- Bottom frame of a clock's lift-off glass cover. It ties four corner posts together and carries the panes' lower edges.
- Datum: centre of the cover; y to the back.
- Posts: 6.5 mm square, outer faces at x = ±80 and y = ±49, with M2 threads up their ends at (±77.6, ±46.6). A 5.6 mm shouldered peg screws into each from below.
- The panes stand in grooves between the posts, just inside their outer faces; together they weigh under 0.6 kg.
- When the cover is lifted, this part passes over the clock's works, which reach x = ±58.2 and y from −28 to +34.
- It rests on a flat brass deck, 196.6 × 128 mm, and should leave a visible border there.
- Indoors, touched at every lift. Make 10,000 a year.

One flat frame can tie the posts, carry the glass and close the gap to the deck. I blank and pierce it from 1.5 mm brass C260 strip and lacquer it.

The window is 146 × 81 mm with 6 mm corners. It clears the works by nearly 15 mm at the sides and over 6 mm at the back, so a slightly crooked lift does no harm. Its edges lie inside the posts, so every post and pane stands fully on metal.

Outside it measures 176 × 109 mm, with ends bowed by 2.5 mm. That makes a small plinth beyond the posts and leaves about 10 mm of deck showing all round. The front and back bars are 14 mm wide. The 2.2 mm screw holes clear the M2 threads, and the pegs' shoulders cover them.

CAD program (FreeCAD, mm):

```python
"""Rim."""

import FreeCAD as App
import Part
from FreeCAD import Vector

M2 = 2
CLEAR = {M2: 2.2}
RIM, RIM_T, WINDOW = (85.5, 54.5, 2.5), 1.5, (146, 81, 6)
CASE_X = 80
CASE_Y = 49
POST_HOLE = 2.4


def corners(x, y):
    return [(-x, -y), (x, -y), (x, y), (-x, y)]


def upright_edges(shape):
    return [e for e in shape.Edges if abs(e.tangentAt(e.FirstParameter).z) > 0.99]


POST_SCREWS = corners(CASE_X - POST_HOLE, CASE_Y - POST_HOLE)

x, y, bow = RIM
width, height, radius = WINDOW

window = Part.makeBox(width, height, RIM_T, Vector(-width / 2, -height / 2, 0))
window = window.makeFillet(radius, upright_edges(window))

a, b, c, d = [Vector(px, py, 0) for px, py in corners(x, y)]
outline = Part.Wire([
    Part.LineSegment(a, b).toShape(),
    Part.Arc(b, Vector(x + bow, 0, 0), c).toShape(),
    Part.LineSegment(c, d).toShape(),
    Part.Arc(d, Vector(-x - bow, 0, 0), a).toShape(),
])
plate = Part.Face(outline).extrude(Vector(0, 0, RIM_T))
plate = plate.makeFillet(0.8, upright_edges(plate))

holes = [
    Part.makeCylinder(CLEAR[M2] / 2, RIM_T + 2, Vector(px, py, -1))
    for px, py in POST_SCREWS
]
plate = plate.cut([window] + holes)

result = plate
Part.show(result)
```
